A spring-applied holding brake needs its rotating disc. Springs of 551 N in all press a steel armature, 48 to 112 mm in diameter, on one face, and the other face bears on a fixed steel ring, 77 to 112 mm. The brake must hold 10 N m and may slip at up to 17.

The disc turns with a steel hub and slides freely along it. The hub has 20 straight splines, 39 mm across at the root and 44 at the tip, 3.8 mm wide at the foot and 2 at the crest.

Six 6.4 mm posts stand round the disc on a 104 mm circle. They set the ring 7.2 mm from the magnet's face; in that space go the 4 mm armature, a 0.2 mm working gap and the disc. It runs dry and warm. Yearly need: 20,000.

Friction on both faces and splines in the bore suggest one piece of friction material without a metal core. I press it hot from phenolic compound, splines included, then face it to thickness. The gap depends on that thickness: 7.2 - 4 - 0.2 = 3 mm.

The outside is 96.5 mm, which clears the posts by 0.55 mm. The armature reaches in to 48 mm, so a flat disc would rub there too and pull that face's mean radius down to 36 mm. I relieve the armature's side by 0.4 mm inside 77 mm. Both faces then work at 43.4 mm and hold 10 N m down to a friction of 0.21.

The splines have 0.06 mm of play and 0.7° of draft, so the disc slides and leaves its mould. At 17 N m they bear about 820 N on 127 mm², or 6.5 MPa.

The part in CadQuery (millimetres):

```python
"""Friction disc. Its web is relieved, so that only the outer band rubs"""

import math
import cadquery as cq

DISC_D, LINING_BORE, DISC_THICK, DISC_RELIEF = 96.5, 77, 3, 0.4
SPLINES, SPLINE_ROOT_D, SPLINE_TIP_D, SPLINE_WIDTHS, SPLINE_PLAY, DISC_DRAFT = 20, 39, 44, (3.8, 2), 0.06, 0.7


def lean(height, angle):
    return abs(height) * math.tan(math.radians(angle))


def spline(play=0):
    root, tip = SPLINE_ROOT_D / 2 + play, SPLINE_TIP_D / 2 + play
    foot, crest = (w / 2 + play for w in SPLINE_WIDTHS)
    tooth = [(root - 0.4, -foot), (tip, -crest), (tip, crest), (root - 0.4, foot), (root - 0.4, -foot)]
    return cq.Sketch().circle(root).parray(0, 0, 360, SPLINES).polygon(tooth).reset().clean()


band = LINING_BORE / 2
bore = (
    cq.Workplane("XY")
    .placeSketch(
        spline(SPLINE_PLAY + lean(DISC_THICK, DISC_DRAFT)),
        spline(SPLINE_PLAY).moved(cq.Location(cq.Vector(0, 0, DISC_THICK))),
    )
    .loft(ruled=True)
)
disc = (
    cq.Workplane("XZ")
    .polyline([
        (0, DISC_RELIEF),
        (band - DISC_RELIEF, DISC_RELIEF),
        (band, 0),
        (DISC_D / 2 - lean(DISC_THICK, DISC_DRAFT), 0),
        (DISC_D / 2, DISC_THICK),
        (0, DISC_THICK),
    ])
    .close()
    .revolve(360, (0, 0, 0), (0, 1, 0))
    .cut(bore)
)

result = disc
```
